Pressure tube of a single-acting lift cylinder in a pallet stacker. Oil acts below the piston only; above it is air.

- Piston: for a 50.8 mm bore, 60 mm high, stroke 470 mm. Its seal lies 47 to 54 mm below its top face.
- Base: a spigot enters the lower end by 10 mm, and the piston rests on it. The base is 63.5 mm outside and is welded to the tube through the full wall; the groove for this weld is cut in the base, so the tube's lower end stays square.
- Gland: a spigot of 51.16 mm diameter enters the upper end by 12 mm and stops the piston. It must be true to the bore.
- A collar with a 63.8 mm hole is welded round the outside, 8 mm below the upper end. Lift chains pull it up, and at the end of the stroke the gland does too: 38.5 kN at most.
- The relief valve opens at 190 bar.
- The piston goes in from the top with its seal fitted.

Adding up what goes inside gives the length: 10 + 60 + 470 + 12 = 552 mm. Honed S355 tube, 63.5 outside and 50.8 inside, already has the running surface, so it only needs sawing and work at one end.

At 190 bar the hoop stress is 19 x (63.5² + 50.8²) / (63.5² − 50.8²) = 87 MPa. The pull on the collar adds 38.5 kN over 1,140 mm², or 34 MPa along the tube.

The upper 40 mm is opened to 51.2 mm. This is the gland's seat, and it is ground after the collar is welded, since that heat can pull the mouth out of round. Cones 1.5 mm long at the mouth and at the step lead the piston seal in without cutting it.

At full stroke the seal is still 59 mm down, 17 mm below the step, so it always works on honed bore.

The model, in OpenSCAD:

```openscad
// Barrel.

$fn = 96;

STROKE = 940;
REEVE = 2;
BARREL_D = 63.5;
BARREL_BORE = 50.8;
BARREL_Z = 135;
PISTON_Z = 145;
PISTON_H = 60;
GLAND_IN = 12;
BARREL_TOP = PISTON_Z + PISTON_H + STROKE / REEVE + GLAND_IN;
MOUTH_D = 51.2;
MOUTH_DEEP = 40;

BARREL_L = BARREL_TOP - BARREL_Z;
LEAD_IN = 1.5;
MOUTH = [
    [MOUTH_D / 2 + LEAD_IN, BARREL_L],
    [MOUTH_D / 2, BARREL_L - LEAD_IN],
    [MOUTH_D / 2, BARREL_L - MOUTH_DEEP],
    [BARREL_BORE / 2, BARREL_L - MOUTH_DEEP - LEAD_IN]
];  // with lead-ins for the piston seal

module barrel() {
    rotate_extrude()
        polygon(concat(
            [[BARREL_BORE / 2, 0], [BARREL_D / 2, 0], [BARREL_D / 2, BARREL_L]],
            MOUTH
        ));
}

barrel();
```
